Needed: 1,500 a year of a removable roof and sides for a microplate reader's warm measuring chamber, dark inside.

Origin: outer face of the end wall (x), drawer's centreline (y), deck's top (z); mm.

- Two walls, 8 thick, at x = 0 to 8 and 370 to 378, stand from y = -85 to 108, 64 high, with M3 threads in their tops at y = -73 and 97. Their top corners are rounded at R2.
- A lens bridge, also 64 high and from y = -85 to 108, with top corners of R4.2, has M3 threads at x = 223, y = ±60. Its boss, x = 216 to 230 and y = ±39, with R4.2 at the foot of both ends, rises to z = 80; the piece must lift off over it. Eight silica fibre bundles enter the boss from above, each held by a set screw.
- A light gate hangs inside from x = 52, y = 69.5 and 88.5, its mounting face at z = 51.5; its lead leaves between, at y = 79.
- An air probe, 5.3 in diameter, enters at x = 297, y = 0.
- Air inside reaches 45 °C. Foam insulation is stuck on outside, down to the deck and close round the boss.

The walls already give the ends, so the roof and two sides can be one U of sheet. I take 1.52 mm 5052 aluminium, laser-cut, bent twice at R1.6 and anodised black against stray light.

It is 378 mm long and 193.4 mm wide inside, which gives 0.2 mm of play on each side of the walls. The sides stop 0.2 mm above the deck, so the roof and not the edges takes the seat. The insulation outside can cover that gap.

Round the lens boss the opening is 15 x 88 mm: 0.5 mm free on each side and 5 mm at each end, of which the rounding at the boss's foot takes 4.2. The insulation must fit closely round the boss, or light enters by the 0.5 mm slits beside it. Once the eight fibre bundles are out of the boss, the hood lifts straight up over it.

Six holes of 3.4 mm take the screws, four into the walls and two into the bridge. Two holes of 4.2 mm take pressed-in standoffs for the light gate, and two of 5.5 mm pass its lead and the probe.

The part in build123d (millimetres):

```python
"""Hood."""

from build123d import *

SHEET = 1.52
BEND_R = 1.6
THICK_SHEET = 3.04
PLATE_T = 8
M3_CLEAR = 3.4
CLINCH_HOLE = 4.2
CHAMBER_Y = (-85, 108)
CHAMBER_H = 64
END_X = 35
DOORWAY_X = 405
WALL_SCREWS = (-73, 97)
BELT_Y = 88
PULLEY_D = 12.2
BELT_T = 1.4
PROBES = [(332, 0), (383, 0)]
SENSOR_SCREWS = (-9.5, 9.5)
SLEEVE_D = 5.5
READ_X = 258
BAR_W = 14
BOSS_L = 78
BAR_SCREWS = (-60, 60)
PARK_X = 332
ARM = -163
CLAMP_X = -119
BELT_BACK = BELT_Y - PULLEY_D / 2 - BELT_T
ARM_Y = BELT_BACK - THICK_SHEET
IN = END_X + PLATE_T - PARK_X - ARM
HOME = (PARK_X + CLAMP_X + IN, ARM_Y + THICK_SHEET / 2)
SUB = Mode.SUBTRACT


def rounds(places, d, mode=SUB):
    with Locations(*places):
        Circle(d / 2, mode=mode)


def bores(plane, places, d, depth):
    """Flat-bottomed holes into the face that looks along the plane's z."""
    with Locations(plane), Locations(*places):
        Cylinder(d / 2, depth, align=(Align.CENTER, Align.CENTER, Align.MAX), mode=SUB)


def bent(inside, t=SHEET, r=BEND_R, side=Side.LEFT):
    """The section of a bent sheet, from the corners of one of its faces."""
    with BuildSketch() as section:
        with BuildLine():
            FilletPolyline(*inside, radius=r)
            offset(amount=t, side=side)
        make_face()
    return section.sketch


def cover(y0, y1, height, length, screws):
    """A U of sheet over two walls."""
    with BuildPart() as part:
        with BuildSketch(Plane.YZ):
            add(bent([(y0 - 0.2, 0.2), (y0 - 0.2, height), (y1 + 0.2, height), (y1 + 0.2, 0.2)]))
        extrude(amount=length)
        bores(Plane.XY.offset(height + SHEET), [(x, y) for x in (PLATE_T / 2, length - PLATE_T / 2) for y in screws], M3_CLEAR, SHEET)
    return part.part


with BuildPart() as hood:
    add(cover(*CHAMBER_Y, CHAMBER_H, DOORWAY_X + PLATE_T - END_X, WALL_SCREWS))
    with BuildSketch(Plane.XY.offset(CHAMBER_H)), Locations((-END_X, 0)):
        with Locations((READ_X, 0)):
            RectangleRounded(BAR_W + 1, BOSS_L + 10, 1)
        rounds([(READ_X, y) for y in BAR_SCREWS], M3_CLEAR, Mode.ADD)
        rounds([(HOME[0], HOME[1] + y) for y in SENSOR_SCREWS], CLINCH_HOLE, Mode.ADD)
        rounds([HOME, PROBES[0]], SLEEVE_D, Mode.ADD)
    extrude(amount=SHEET, mode=SUB)

result = hood.part
```
